In a pipetting robot, eight steel tips hang from steel rods and sense liquid by their capacitance. This part joins one tip to its rod and must insulate it. Datum: the rod's axis and lower end.
- Rod: 10 x 6 mm, bore 3.3 mm, with M3 cross threads from one 6 mm side, 5 and 13 mm up. The lower one also lets a 1 mm lead into the bore from the opposite side.
- Tip: 2 mm diameter, tapering to 1.3 mm over its top 6 mm and ending 4 mm up. Its collar, 4 mm in diameter and 3 mm long, has its top 7.6 mm down; a bevel narrows that top face to 3.6 mm. An M5 nut with a 12 mm shank clamps the collar from below.
- A 2 mm tube, bore 1.5 mm, is pushed over the tip above the collar and must not slip off.
- A sprung contact pin, 17 mm long, touches the collar's side. Its M2 thread lies 10 to 15 mm from its point.
- Neighbours come to 8.8 mm pitch.
- A blocked tip pushes up with 44 N.
- It meets water and 70% ethanol; 2,400 a year.

Insulation rules out metal, and the part needs fine threads and a close bore, so it is milled from acetal. Acetal also stands water and the ethanol wipe. At 8 mm thick it leaves 0.8 mm between neighbours and 1.5 mm of wall beside the M5 thread.

The upper end is a fork round the rod. Its slot has 0.1 mm of play, and two M3 screws draw one cheek against the rod. The rod's end rests on the slot's floor, so a blocked tip loads the acetal and not the screws. The collar presses on a ring from 2.4 to 3.6 mm in diameter, about 5.7 mm², which gives 44 / 5.7 = 8 MPa.

Stretched over the 2 mm tip, the tube grows to √(2² + 2² - 1.5²) = 2.4 mm. The bore is 2.4 mm too, so the tube cannot widen and slip off.

One side reaches 17 mm from the axis. The pin starts at the collar, 2 mm out, so its thread ends flush with that side. A 1.6 mm hole above it passes the lead.

CAD program (FreeCAD, mm):

```python
"""Tip adapter."""

import FreeCAD as App
import Part
from FreeCAD import Vector

RIGHT = Vector(1, 0, 0)
UP = Vector(0, 0, 1)
LEFT = Vector(-1, 0, 0)
DOWN = Vector(0, 0, -1)
ORIGIN = (0, 0, 0)
PITCH = {2: 0.4, 2.5: 0.45, 3: 0.5, 4: 0.7, 5: 0.8, 6: 1, 8: 1, 10: 1, 12: 1}  # M8 to M12 are fine threads
CLEAR = {2: 2.4, 2.5: 2.9, 3: 3.4, 4: 4.5, 5: 5.5}
RACK_W = 10
PLAY = 0.1
ROD_SCREWS = (5, 13)
ADAPTER_X = (-17, 10)
ADAPTER_SLOT = 18
ADAPTER_FLOOR = 20
COLLAR_Z = -7.6
CONTACT_Z = -8.9


def block(xs, ys, zs):
    size = [abs(b - a) for a, b in (xs, ys, zs)]
    return Part.makeBox(*size, Vector(min(xs), min(ys), min(zs)))


def drill(shape, d, depth, normal, points):
    for p in points:
        shape = shape.cut(Part.makeCylinder(d / 2, depth, Vector(*p), normal * -1))
    return shape


def tap(shape, m, depth, normal, points):
    """A blind thread, with its core hole three pitches deeper."""
    shape = drill(shape, m, depth, normal, points)
    return drill(shape, m - PITCH[m], depth + 3 * PITCH[m], normal, points)


def rod_fork(xs, floor, slot, screws):
    """A block that straddles the end of a rod."""
    fork = block(xs, (-4, 4), (floor, slot))
    fork = fork.cut(block((-RACK_W / 2 - PLAY, RACK_W / 2), (-4, 4), (0, slot)))
    return drill(fork, CLEAR[3], xs[1], RIGHT, [(xs[1], 0, z) for z in screws])


# insulates the tip from the rod; its bore holds the tube tight on the tip
p = rod_fork(ADAPTER_X, -ADAPTER_FLOOR, ADAPTER_SLOT, ROD_SCREWS)
p = tap(p, 5, ADAPTER_FLOOR + COLLAR_Z - 3 * PITCH[5], DOWN, [(0, 0, -ADAPTER_FLOOR)])
p = drill(p, 2.4, ADAPTER_FLOOR, UP, [ORIGIN])
p = drill(p, 1.6, -ADAPTER_X[0], LEFT, [(ADAPTER_X[0], 0, z) for z in (CONTACT_Z, ROD_SCREWS[0])])  # level contact and its lead
p = drill(p, 2, 7, LEFT, [(ADAPTER_X[0], 0, CONTACT_Z)])  # M2 thread, the contact's hole is its core

result = p.removeSplitter()
Part.show(result)
```
